We need the bed and foot of a hand-screwed bench book press. Take the centre of the bed's surface as datum, x towards the legs.

- **Platen:** its 244 x 288 mm face (x by y) lands on the bed. Two lugs, 32 mm wide, reach x = ±128.
- **Yoke:** two soles stand level with the bed, each from x = 130.5 to 179.5 and 63 mm wide. M12 x 40 bolts with 24 x 2.5 mm washers enter them from below at x = ±151. The soles have 23 mm of thread; the bolt heads are 7.5 mm high.
- **Bench:** wood, with 6 mm wood screws. Stay within 460 x 380 mm, and keep the bed at most 45 mm up.

The platen presses with 8 kN, sometimes on a small book at the centre, and the bolts pull back with 4 kN each. A hard pull doubles this and twists the base with 69 N m. Indoors, with damp and paste. The whole press may weigh 30 kg. 1,000 a year.

The bed is a beam between bolts 302 mm apart: 8,000 x 302 / 4 = 604 N m. Grey iron, sand cast bed down, gives a stiff hollow shape at 1,000 a year. It is then drilled, milled and painted.

The bed is 9 mm thick and 248 x 292 mm, 2 mm beyond the platen all round. Two pedestals level with it carry the soles, so one milling pass makes both. A 16 mm spine joins the bolt bosses. The 6 mm cross ribs are staggered, so that no heavy crossing forms in the casting. All ribs stop 3 mm above the bench, and the base stands on its rim.

The bolt seats lie 18 mm under the soles. That leaves 19.5 mm of bolt in the yoke and 8 mm between bolt head and bench. Four ears with 7 mm holes take the bench screws, which see about 100 N each at 69 N m.

The hollow's sides slope at 39 degrees behind the moulded skirt, which keeps the wall fairly even.

CAD program (FreeCAD, mm):

```python
"""Base, drawn from the bench up: z = 0 is its underside, and the datum on the bed's surface lies at z = BED_Z."""

from math import radians, tan
import FreeCAD as App
import Part
from FreeCAD import Vector

DRAFT, STOCK, CORNER_R, BLEND_R, EDGE_R = 2, 2.5, 3, 2, 1.5
LEAN = tan(radians(DRAFT))
BASE_L, BASE_W, SKIRT_L, PEDESTAL_W, BED_Z = 410, 336, 292, 120, 36
PLINTH_H, LEDGE, OVOLO_W, OVOLO_H, STEP_IN, STEP_Z, COVE_R, MITRE_R = 10, 4, 12, 14, 22, 25.5, 6, 5
EAR_R, EAR_HOLE, EAR_HOLE_OFF = 25, 7, 9
BED_T, SKIRT_T, HOLLOW_SLOPE = 9, 7, 39  # hollow underside
SPINE_L, SPINE_T, CROSS_RIB_T, CROSS_RIBS_X, BED_RIB_Z = 280, 16, 6, (-25, 55), 3  # spine from bolt to bolt and staggered ribs
BOLT_X = 151
BOLT_HOLE = 13.5
BOLT_BOSS_D = 30
BOLT_SEAT_Z = 18
SPOT_D = 32
EAR_HOLES = [(i * (SKIRT_L / 2 + EAR_HOLE_OFF), j * (PEDESTAL_W / 2 + EAR_HOLE_OFF)) for i, j in ((-1, -1), (1, -1), (1, 1), (-1, 1))]


def blend(start, corner, end, radius):
    """The two points where an arc of the radius touches the sides of a corner."""
    back = (start - corner).normalize()
    ahead = (end - corner).normalize()
    reach = radius / tan(back.getAngle(ahead) / 2)
    return [corner + side * reach for side in (back, ahead)]


def tangent_arc(before, start, end):
    """An arc from start to end that carries on the line from before to start."""
    chord = end - start
    along = Vector(chord).normalize()
    middle = ((start - before).normalize() + along).normalize()
    return Part.Arc(start, start + middle * (chord.Length / 2 / middle.dot(along)), end).toShape()


def climbs(edge):
    """True for an edge that does not lie level."""
    return edge.BoundBox.ZLength > 0.1


def pair(shape):
    """The shape and its copy half a turn around the z axis."""
    return [shape, shape.rotated(Vector(0, 0, 0), Vector(0, 0, 1), 180)]


def tapered_block(length, width, z, height, taper):
    """A centred block standing at z, with four sides that lean inwards by the taper."""
    x, y, lean = length / 2, width / 2, height * tan(radians(taper))
    block = Part.makeWedge(-x, 0, -y, -y + lean, -x + lean, x, height, y, y - lean, x - lean)
    return block.rotated(Vector(0, 0, 0), Vector(1, 0, 0), 90).translated(Vector(0, 0, z))


def moulding(half):
    """A long bar along y with the moulded profile on both sides."""
    foot = Vector(half + STOCK * LEAN, 0, -STOCK)
    rim = Vector(half - PLINTH_H * LEAN, 0, PLINTH_H)
    ledge = Vector(half - LEDGE, 0, PLINTH_H)
    ovolo = Vector(half - LEDGE - OVOLO_W, 0, PLINTH_H + OVOLO_H)
    step = Vector(half - STEP_IN + 0.5, 0, STEP_Z)
    top = Vector(half - STEP_IN, 0, BED_Z + STOCK)
    cove_start, cove_end = blend(top, step, ovolo, COVE_R)
    rim_start, rim_end = blend(ledge, rim, foot, BLEND_R)
    side = [
        Part.makeLine(top, cove_start),
        tangent_arc(top, cove_start, cove_end),
        Part.makeLine(cove_end, ovolo),
        tangent_arc(cove_end, ovolo, ledge),
        Part.makeLine(ledge, rim_start),
        tangent_arc(ledge, rim_start, rim_end),
        Part.makeLine(rim_end, foot),
    ]
    other_side = [edge.mirror(Vector(0, 0, 0), Vector(1, 0, 0)) for edge in reversed(side)]
    underside = Part.makeLine(foot, Vector(-foot.x, 0, foot.z))
    upside = Part.makeLine(Vector(-top.x, 0, top.z), top)
    profile = Part.Face(Part.Wire(side + [underside] + other_side + [upside]))
    return profile.translated(Vector(0, -BASE_L, 0)).extrude(Vector(0, 2 * BASE_L, 0))


def moulded_block(length, width):
    """Plinth, ledge, ovolo, cove and step on four sides, mitred at the corners."""
    across = moulding(width / 2).rotated(Vector(0, 0, 0), Vector(0, 0, 1), 90)
    block = moulding(length / 2).common(across).removeSplitter()
    return block.makeFillet(EDGE_R, [e for e in block.Edges if climbs(e)])


def base_body():
    ear_h = PLINTH_H + STOCK
    ear = Part.makeCone(EAR_R, EAR_R - ear_h * LEAN, ear_h, Vector(0, 0, -STOCK))
    ear = ear.makeFillet(BLEND_R, [e for e in ear.Edges if e.BoundBox.ZMin > 0])
    ears = []
    for y in (-PEDESTAL_W / 2, PEDESTAL_W / 2):
        ears += pair(ear.translated(Vector(-SKIRT_L / 2, y, 0)))
    body = moulded_block(SKIRT_L, BASE_W).fuse([moulded_block(BASE_L, PEDESTAL_W)] + ears).removeSplitter()

    def is_mitre(edge):
        c = edge.CenterOfMass
        return climbs(edge) and c.z > PLINTH_H and abs(c.x) < SKIRT_L / 2 and abs(c.y) < PEDESTAL_W / 2

    return body.makeFillet(MITRE_R, [e for e in body.Edges if is_mitre(e)])


def base_hollow():
    """The room under the bed, less its ribs and bolt bosses."""
    depth = BED_Z - BED_T + STOCK
    hollow = tapered_block(SKIRT_L - 2 * SKIRT_T, BASE_W - 2 * SKIRT_T, -STOCK, depth, HOLLOW_SLOPE).fuse(
        tapered_block(BASE_L - 2 * SKIRT_T, PEDESTAL_W - 2 * SKIRT_T, -STOCK, depth, HOLLOW_SLOPE)
    ).removeSplitter()
    # ribs narrow downwards
    ribs = [tapered_block(SPINE_L, SPINE_T, BED_RIB_Z, BED_Z, -DRAFT)]
    cross_rib = tapered_block(CROSS_RIB_T, BASE_W / 2, BED_RIB_Z, BED_Z, -DRAFT)
    for x in CROSS_RIBS_X:
        ribs += pair(cross_rib.translated(Vector(x, BASE_W / 4, 0)))
    boss = Part.makeCone(BOLT_BOSS_D / 2, BOLT_BOSS_D / 2 + BED_Z * LEAN, BED_Z, Vector(-BOLT_X, 0, BOLT_SEAT_Z - STOCK))
    hollow = hollow.cut(ribs + pair(boss)).removeSplitter()

    def is_corner(edge):
        return edge.CenterOfMass.z > BED_Z - BED_T - 0.01 or edge.BoundBox.ZLength > BED_Z / 2

    return hollow.makeFillet(CORNER_R, [e for e in hollow.Edges if is_corner(e)])


slab = Part.makeBox(2 * BASE_L, 2 * BASE_L, BED_Z, Vector(-BASE_L, -BASE_L, 0))
base = slab.common(base_body().cut(base_hollow()))
spots = pair(Part.makeCylinder(SPOT_D / 2, BOLT_SEAT_Z, Vector(BOLT_X, 0, 0)))
bolt_holes = pair(Part.makeCylinder(BOLT_HOLE / 2, BED_Z, Vector(BOLT_X, 0, 0)))
ear_holes = [Part.makeCylinder(EAR_HOLE / 2, BED_Z, Vector(x, y, 0)) for x, y in EAR_HOLES]
result = base.cut(spots).cut(bolt_holes).cut(ear_holes)
Part.show(result)
```
